The free end of a tilting camera cradle on a field rover needs a bearing that runs for years in dust and rain without care. A stainless pin, 7.92 mm across, comes out through a 22 mm hole in a 6 mm aluminium cheek and ends 8 mm beyond its outer face; the cheek has M3 threads 16 mm above and below the pin's axis, and its flat reaches 24 mm above that axis and 17 to either side. The pin bears 20 N in a jolt and swings through 80 degrees at 60 degrees a second at most; one goes on each rover, 20 a year.

The load is tiny: 20 N on 8 × 8 mm is 0.3 MPa. A ball bearing would only add seals and rust. Acetal runs dry on stainless steel and hardly takes up water, so the cap is the bearing itself.

It is 9 mm thick, so the pin's end stays 1 mm inside. The bore is reamed to 8 mm, 0.08 over the pin, and goes right through, which lets dirt out.

The outline is a slot shape, 42 × 26 mm. At 26 wide it covers the cheek's 22 mm hole with 2 mm all round; at 42 long it leaves 3.3 mm outside the screw holes, and it stays within the cheek's flat.

The screw holes are 3.4 mm for M3. This play lets the cap settle on the pin before it is tightened, so the cradle doesn't bind if the cheek is slightly out of place.

It is milled from plate, bore and outline in one setting, then turned over and faced.

CAD program (OpenSCAD, mm):

```openscad
// Bearing cap.

$fn = 96;

CAP_HOLES = 32;
CLEAR_3 = 3.4;
STUB_D = 8;
CAP_T = 9;
CAP_SIZE = [42, 26];
eps = 0.1;

module slot_overall(size) {
    hull()
        for (side = [-1, 1])
            translate([side * (size[0] - size[1]) / 2, 0])
                circle(d = size[1]);
}

// Round holes square to the cap, right through it.
module pierce(points, d) {
    for (p = points)
        translate([p[0], p[1], -eps])
            cylinder(d = d, h = CAP_T + 2 * eps);
}

difference() {
    linear_extrude(CAP_T)
        slot_overall(CAP_SIZE);
    pierce([[0, 0]], STUB_D);
    pierce([for (side = [1, -1]) [side * CAP_HOLES / 2, 0]], CLEAR_3);
}
```
